Above the live electrode in a plasma cleaner's 150 mm vacuum chamber, an earthed shield keeps the glow off the electrode's back and leads about 100 W of its heat to a block on the rear wall. From the axis and that wall, the block's top lies 37 mm up, with M5 threads 30 mm to either side and 9 mm forward; the electrode, 100 mm wide and from 20.5 to 220.5 mm forward, hangs 2.5 mm below that level on six spacers, 26 mm to either side and 53.5, 120.5 and 187.5 mm forward. Each spacer's live M3 screw rises 11.2 mm above that level in a 6 mm sleeve with an 11 x 2 mm head and needs 0.5 mm of play, under a cover screwed down on the centre line 75.5 and 165.5 mm forward, in oxygen plasma; 200 a year.

Heat sets the thickness. The spacers lie on average 111.5 mm from the block's screws, so the front pair runs about 50 K above the block: 100 × 0.1115 / (167 × 0.00135). Half the thickness would double that. A 16 mm plate would almost touch the chamber with its upper corners: √(53² + 53²) = 74.95 mm, against a radius of 75. At 12.7 mm they clear it by 2.3 mm.

The plate is 6061-T6, cut to 106 x 226 mm, then drilled on the mill. It stays bare for heat and earth contact. It overlaps the electrode by 3 mm at each side and 6 mm in front, and ends 0.5 mm short of the wall, so that only the block seats there.

Six 7 mm holes give the sleeves their play. Above them, 12.5 mm wells sink the live nuts below the cover and leave a 5 mm floor under the sleeves' heads. Two M3 threads hold the cover.

CAD program (build123d, mm):

```python
"""Electrode shield. Keeps the glow off the electrode's back, takes its heat to the heel, the block on the rear wall, and leads the gas forward to the door."""

from build123d import *

def either_side(half, at=(0, 0)):
    return [(at[0] - half, at[1]), (at[0] + half, at[1])]


CLEAR = {3: 3.4, 4: 4.5, 5: 5.5, 6: 6.6, 8: 8.5}  # clearance holes
LENGTH = 270
SEAL_Y = -15  # the face on which the door shuts
END_Y = SEAL_Y + LENGTH
DARK_SPACE = 2.5  # between live and earthed metal, too narrow for a glow
CASSETTE_W, CASSETTE_R, CASSETTE_END = 106, 4, END_Y - 0.5  # only the heel touches the rear plate
SHIELD_L = 226
SHIELD_T = 12.7
HEEL_T = 18
HEEL_Y = END_Y - HEEL_T
JOINT_SCREWS = either_side(30, (0, END_Y - HEEL_T / 2))
ELECTRODE_L = 200
ELECTRODE_Y = HEEL_Y - DARK_SPACE - ELECTRODE_L / 2
SPACERS = [p for y in (-67, 0, 67) for p in either_side(26, (0, ELECTRODE_Y + y))]
SPACER_BORE = 7
WELL_D, WELL_FLOOR = 12.5, 5  # the live nuts lie in wells of the shield, under an earthed cover
WELL_SCREWS = [(0, ELECTRODE_Y + y) for y in (-45, 45)]


def round_bar(d, z0, z1, at=((0, 0),), mode=Mode.ADD):
    with Locations(*[(x, y, (z0 + z1) / 2) for x, y in at]):
        Cylinder(d / 2, abs(z1 - z0), mode=mode)


def bore(d, z0, z1, at=((0, 0),)):
    round_bar(d, z0, z1, at, Mode.SUBTRACT)


def cut_circles(d, at):
    with Locations(*at):
        Circle(d / 2, mode=Mode.SUBTRACT)


def cassette_plate(long, t):
    """Its underside, on the block's top, is z = 0; the rear wall is y = END_Y, and forward is -y."""
    with BuildPart() as plate:
        with BuildSketch():
            with Locations((0, CASSETTE_END - long / 2)):
                RectangleRounded(CASSETTE_W, long, CASSETTE_R)
            cut_circles(CLEAR[5], JOINT_SCREWS)
        extrude(amount=t)
    return plate.part


with BuildPart() as shield:
    add(cassette_plate(SHIELD_L, SHIELD_T))
    bore(SPACER_BORE, 0, SHIELD_T, SPACERS)
    bore(WELL_D, WELL_FLOOR, SHIELD_T, SPACERS)
    bore(3, 0, SHIELD_T, WELL_SCREWS)

result = shield.part
```
